- The bar seen between two drawers of a bureau. It ties the sides together, holds the front of a thin dust board, and receives the lock bolt of the drawer below.
- Datum: case front y = 0, the bar's underside z = 0, x from the middle.
- Sides: inner faces at x = ±550, with housings 10 mm deep and 42.2 mm high. Strips 6 mm thick cover the sides' front edges out from x = ±550.
- Dust board: 4 mm thick, centred at z = 21, its front edge at y = 17.
- Lock bolt: 20 mm wide and 4 mm thick, centred at x = 0, y = 9.5. It rises 6 mm above z = 0.
- Drawer fronts close against the face and overlap it by 3 mm above and below.
- Nothing may reach behind y = 25, where the runners start.
- A loaded drawer, fully open, presses about 120 N on the top near each end.
- Needed: 80 a year.

About 36 mm of the face stays in view between the drawers, so the bar is solid walnut, planed, routed and varnished. Its grain runs along the length, so it keeps its length as the seasons change.

It is 42 mm high, to fill the housings, and 25 mm deep. Each end runs 10 mm into the side at full height. The front 6 mm is notched away there so that the cover strip passes in front and hides the joint. The drawer's 120 N comes close to these ends and hardly bends the bar.

A groove 4.2 mm wide and 8 mm deep in the back takes the dust board. The bolt's mortise, in the underside, is 26 x 6 mm and 8 mm deep. That gives the bolt 3 mm at each end, 1 mm on each face and 2 mm above it, for a drawer that sits slightly out of place. It leaves 6.5 mm of wood to the front face. Its corners have a 2 mm radius for a small cutter.

The part in CadQuery (millimetres):

```python
"""Drawer rail."""

import cadquery as cq

WIDTH = 1200
FIT = 0.2
PLINTH = 20  # stands out before and beside the case
CASE_X = WIDTH / 2 - PLINTH
SIDE_T, LIPPING = 30, 6
INNER_X = CASE_X - SIDE_T
HOUSING = 10
GROOVE = 8
RAIL_H = 42
RAIL_T = 25
DUST_T = 4
FRONT_T = 22
FRONT_PROUD = 7
FRONT_BACK = FRONT_T - FRONT_PROUD
THROW = 8
BOLT_Z = 5.5
MORTISE_W, MORTISE_T, MORTISE_R = 26, 6, 2  # as deep as the throw
BOTH = (-1, 1)


def bolt_mortise():
    """In the underside of a rail, for the lock of the drawer below."""
    return (
        cq.Workplane("XY")
        .box(MORTISE_W, MORTISE_T, THROW, centered=(True, True, False))
        .edges("|Z")
        .fillet(MORTISE_R)
        .translate((0, FRONT_BACK - BOLT_Z, 0))
    )


def board_groove():
    return (
        cq.Workplane("XY")
        .box(WIDTH, GROOVE, DUST_T + FIT)
        .translate((0, RAIL_T - GROOVE / 2, RAIL_H / 2))
    )


def rail():
    bar = cq.Workplane("XY").box(
        2 * (INNER_X + HOUSING), RAIL_T, RAIL_H, centered=(True, False, False)
    )
    # notches for the facings
    notches = (
        cq.Workplane("XY")
        .pushPoints([(s * (INNER_X + CASE_X) / 2, LIPPING / 2) for s in BOTH])
        .rect(SIDE_T, LIPPING)
        .extrude(RAIL_H)
    )
    return bar.cut(notches).cut(board_groove())


result = rail().cut(bolt_mortise())
```
